- A sensor lead, 1.2 mm thick, comes up the axis of a turning joint. It must pass into a flat spiral round the axis, which winds and unwinds as the joint turns up to 145°.
- This part turns with the joint and leads the wire from the axis to the spiral's inner turn, without twisting it or bending it sharply where it flexes.
- From the joint's inner face, along the axis:
  - a post 5.5 across, bore 1.8, ends at z = 51.4 and carries the part;
  - a fixed circuit board ends at z = 49.4, and a connector on it reaches z = 52.3 from radius 7.9 outward;
  - a fixed tray has an 18 mm hole, its underside at z = 52.6 and its floor at z = 53.4;
  - a cover lies at z = 55.6.
- The spiral's inner turn has its centre line at radius 9.2.
- Load: only the lead's own spring. 200 a year.

The wire has to turn twice: from upright to flat, then from radial to round the rim. Both bends lie in a groove 1.4 mm wide, at a centre-line radius of 3.8 mm. The groove is open and 0.2 mm wider than the wire, so a drop of silicone fixes the wire in it. The bends then never flex, so they may be tight. What does flex starts at the rim, 17 mm across, and bends no tighter than that.

A groove that curves in two planes is awkward to mill but free in sintered PA12. It is open at the top, so the lead is laid in rather than threaded, and the powder blows out. Its floor is at z = 53.4, level with the tray's, so the wire crosses without a step.

The disc is 2 mm thick and clears the tray's hole by 0.5 mm all round. Below it the hub shrinks to 8 mm, to pass inside the connector. Its 5.8 mm socket is bonded on the post, and the disc's top stays 1 mm under the cover.

CAD program (build123d, mm):

```python
"""Lead drum. Its open groove takes the lead out of the post's mouth, over a saddle and round onto its rim."""

import math
from build123d import *

PILOT_GAP = 0.15
EDGE = 0.3  # chamfer on the disc's lower edge
LEAD_D = 1.2
HOLDER_TOP = 51.4
HOLDER_D = 5.5
HOLDER_MOUTH = 1.8
TRAY_Z = 52.6
TRAY_FLOOR = 53.4
LEAD_Z, LEAD_BEND, LEAD_GROOVE = TRAY_FLOOR + LEAD_D / 2, 3.8, 1.4
SPIRAL_ANGLE = -50
DRUM_D, DRUM_HUB_D, DRUM_Z, DRUM_TOP, DRUM_ANGLE = 17, 8, 50, LEAD_Z + LEAD_D / 2, SPIRAL_ANGLE - 45


def sin(degrees):
    return math.sin(math.radians(degrees))


def cos(degrees):
    return math.cos(math.radians(degrees))


def polar(radius, angle, z=0):
    return Vector(radius * cos(angle), radius * sin(angle), z)


def sector(radii, start, end):
    with BuildSketch() as plan:
        Circle(radii[1])
        Circle(radii[0], mode=Mode.SUBTRACT)
        Polygon((0, 0), *[polar(2 * radii[1], start + (end - start) * k / 2) for k in range(3)], align=None, mode=Mode.INTERSECT)
    return plan.sketch


def outline_of(section):
    """The section as (radius, z), with its chamfers drawn."""
    points, out = [Vector(p[0] / 2, p[1]) for p in section], []
    for k, p in enumerate(points):
        near = (points[k - 1], points[(k + 1) % len(points)])
        out += [p + (q - p).normalized() * section[k][2] for q in near] if len(section[k]) > 2 else [p]
    return [(p.X, p.Y) for p in out]


def sketch_of(section):
    with BuildSketch(Plane.XZ) as half:
        Polygon(*outline_of(section), align=None)
    return half.sketch


inner, outer = LEAD_BEND - LEAD_GROOVE / 2, LEAD_BEND + LEAD_GROOVE / 2
with BuildPart() as drum:
    revolve(sketch_of([(HOLDER_D + 2 * PILOT_GAP, DRUM_Z), (DRUM_HUB_D, DRUM_Z), (DRUM_HUB_D, TRAY_Z), (DRUM_D, TRAY_Z, EDGE), (DRUM_D, DRUM_TOP), (HOLDER_MOUTH, DRUM_TOP),
                       (HOLDER_MOUTH, HOLDER_TOP), (HOLDER_D + 2 * PILOT_GAP, HOLDER_TOP)]), Axis.Z)
    with BuildSketch(Plane.XZ.rotated((0, 0, DRUM_ANGLE))):
        with Locations((LEAD_BEND, LEAD_Z - LEAD_BEND)):
            with Locations((0, HOLDER_TOP + LEAD_BEND - LEAD_Z)):
                Rectangle(LEAD_BEND, outer, align=(Align.MAX, Align.MIN))
            Circle(LEAD_BEND - LEAD_D / 2, mode=Mode.SUBTRACT)
    extrude(amount=LEAD_GROOVE / 2, both=True, mode=Mode.SUBTRACT)
    with BuildSketch(Plane.XY.offset(TRAY_FLOOR).rotated((0, 0, DRUM_ANGLE))):
        with Locations((LEAD_BEND, LEAD_BEND)):
            add(sector((inner, outer), -90, 45))
    extrude(amount=2 * LEAD_D, mode=Mode.SUBTRACT)

result = drum.part
```
